Under the front of a household robot a trailing roller, 26 mm in diameter and 17 mm wide, must swivel freely and cross door strips 6 mm high, with up to 7 N on it and hair about. The part that holds it turns in a round well, 51 mm across, with a flat ceiling 37 mm above the floor, on a 4 mm steel stem that stands on the swivel axis and begins at 28.5 mm. The roller's axle lies 13 mm above the floor and 10 mm behind the swivel axis; it is 3 mm thick and 26 mm long, with two necks of 2.45 mm that begin 9.2 mm from its middle and are 1.45 mm long. The owner should be able to pull the roller out; 60,000 a year.

A fork with open legs would gather hair, so I make it a smooth bowl of 22 mm radius round the roller, with a 1.8 mm wall. Its lowest edge is about 9 mm off the floor, and a 6 mm strip passes under. Acetal slides well on the ceiling and springs back after snapping.

The roller's pocket is 18.6 mm wide, and its roof lies 1 mm above the tread. On top, an 8 mm post bears on the well's ceiling and grips the stem over 8.5 mm with 0.07 mm of interference.

The axle snaps up into two keyholes, one at each neck. The necks also keep it from wandering sideways. In each keyhole only the rear leg can bend, so it alone has a barb, of 0.06 mm. The roller's load presses the axle into its seat, away from the barb. The barb is this small because the leg is 2.1 mm thick and rooted only some 1.6 mm above it, so it hardly bends. In the 2.41 mm seat the barb leaves a throat of 2.35 mm, which the 2.45 mm neck must stretch by 0.1 mm, or 4%, where acetal bears about 5% time after time. A barb of 0.27 mm would leave 2.14 mm, to be stretched by 0.31 mm, or 15%: the owner could hardly pull the roller out, and the barb would be crushed. It has only to hold the roller and its axle, under 10 g, when the robot is lifted. Two slides in the mould form these seats; the rest draws up and down.

The model, in build123d:

```python
"""Caster fork."""

from math import atan2, degrees, dist, radians, tan
from build123d import *

WALL = 2
DRAFT = 0.5
LEAD_IN = 0.3
GRIP = 0.07
PIN_GRIP = 0.04
PIVOT_PIN = 3
POST_D = 8
TRAIL = 10
CASTER_D = 26
CASTER_W = 17
FORK_R = 22
FORK_Z = 30
CASTER_CEILING = 37
STEM_D = 4
STEM_Z = (28.5, 52)
AXLE_NECK = 2.45
CUT = Mode.SUBTRACT


def bearing(a, b):
    return degrees(atan2(b[1] - a[1], b[0] - a[0]))


def rect(x0, x1, y0, y1, r=0):
    with BuildSketch() as sketch:
        with Locations(((x0 + x1) / 2, (y0 + y1) / 2)):
            Rectangle(abs(x1 - x0), abs(y1 - y0))
        if r:
            fillet(sketch.vertices(), r)
    return sketch.sketch


def discs(points, d):
    with BuildSketch() as sketch:
        with Locations(*points):
            Circle(d / 2)
    return sketch.sketch


def disc(d, x=0, y=0):
    return discs([(x, y)], d)


def poly(points, r=0):
    if sum(a[0] * b[1] - a[1] * b[0] for a, b in zip(points, [*points[1:], points[0]])) < 0:
        points = points[::-1]
    with BuildSketch() as sketch:
        Polygon(*points, align=None)
        if r:
            fillet(sketch.vertices(), r)
    return sketch.sketch


def bar(a, b, w):
    """A slot of this width, with its round ends about a and b."""
    with BuildSketch() as sketch:
        with Locations(((a[0] + b[0]) / 2, (a[1] + b[1]) / 2)):
            SlotCenterToCenter(dist(a, b), w, rotation=bearing(a, b))
    return sketch.sketch


def prism(sketch, z0, z1, slope=DRAFT, plane=Plane.XY):
    """The sketch extruded from z0 to z1, and narrowing toward z1 by the draft."""
    solids = []
    for face in sketch.faces():
        solid = Solid.extrude(Pos(0, 0, z0) * face, (0, 0, z1 - z0))
        if slope:
            sides = [side for side in solid.faces() if abs(side.center().Z - (z0 + z1) / 2) < abs(z1 - z0) / 4]
            solid = solid.draft(sides, Plane((0, 0, z0), z_dir=(0, 0, z1 - z0)), slope)
        solids.append(plane.location * solid)
    return Part(solids)


def pull(sketch, z0, z1, mode=Mode.ADD, slope=DRAFT, plane=Plane.XY):
    """Feature: a drafted extrusion."""
    add(prism(sketch, z0, z1, slope, plane), mode=mode)


def straight(sketch, z0, z1, mode=Mode.ADD, plane=Plane.XY):
    """Feature: an extrusion without draft, for seats, teeth and low walls."""
    extrude((plane.offset(z0).location * sketch).faces(), amount=abs(z1 - z0), dir=plane.z_dir * (1 if z1 > z0 else -1), mode=mode)


def turned(profile, x=0, y=0):
    """A profile of (radius, z), as points or a sketch, revolved about the upright through x, y."""
    section = poly(profile) if isinstance(profile, list) else profile
    return Pos(x, y) * Solid.revolve((Plane.XZ.location * section).face(), 360, Axis.Z)


def holes(points, d, mouth, end, plane=Plane.XY):
    """Feature: cored holes with a lead-in at the mouth; deep ones taper."""
    way, depth = (1 if end > mouth else -1), abs(end - mouth)
    tip = d / 2 - (depth * tan(radians(DRAFT)) if depth > 9 else 0)
    profile = [(0, mouth), (d / 2 + LEAD_IN, mouth), (d / 2, mouth + way * LEAD_IN), (tip, end), (0, end)]
    add([plane.location * turned(profile, x, y) for x, y in points], mode=CUT)


FORK_TOP, CHEEK = FORK_Z - 1, CASTER_W / 2 + 0.7


def fork_dome(by=0):
    return turned(disc(2 * (FORK_R + by), 0, FORK_Z) & rect(0, 30, 0, FORK_TOP))


def axle_seat():
    """A keyhole that the axle's neck snaps into from below; only the rear leg can bend, and it alone has a barb, of 0.06."""
    z, seat = CASTER_D / 2, AXLE_NECK - PIN_GRIP
    return disc(seat, TRAIL, z) + poly([(TRAIL - seat / 2, z), (TRAIL - seat / 2, z - 4), (TRAIL + 1.7, z - 4), (TRAIL + 1.09, z)])


def axle_end_room(side):
    return prism(bar((TRAIL, CASTER_D / 2), (TRAIL, CASTER_D / 2 - 4), PIVOT_PIN + 0.4), side * (CHEEK + 1.35), side * 3 * FORK_R, 0, Plane.YZ)


axle = (TRAIL, CASTER_D / 2)
with BuildPart() as fork:
    add(fork_dome())
    add(fork_dome(-1.8) - prism(rect(-CHEEK - 1.9, CHEEK + 1.9, -8.4, 30), 5, FORK_Z), mode=CUT)
    lug = disc(6.6, *axle) + poly([(TRAIL - 3.3, axle[1]), (TRAIL + 3.3, axle[1]), (TRAIL + 3.5, 20), (TRAIL - 3.5, 20)])
    add(prism(lug, -20, 20, 0, Plane.YZ) & prism(rect(-CHEEK - 1.8, CHEEK + 1.8, -30, 30), 21, 5))
    pull(rect(-CHEEK - 0.1, CHEEK + 0.1, -6.5, 30), 5, FORK_TOP - WALL, CUT)
    pull(disc(POST_D), FORK_TOP, CASTER_CEILING)
    holes([(0, 0)], STEM_D - GRIP, CASTER_CEILING, STEM_Z[0])
    straight(axle_seat(), -FORK_R, FORK_R, CUT, Plane.YZ)
    add([axle_end_room(side) for side in (-1, 1)], mode=CUT)

result = fork.part
```
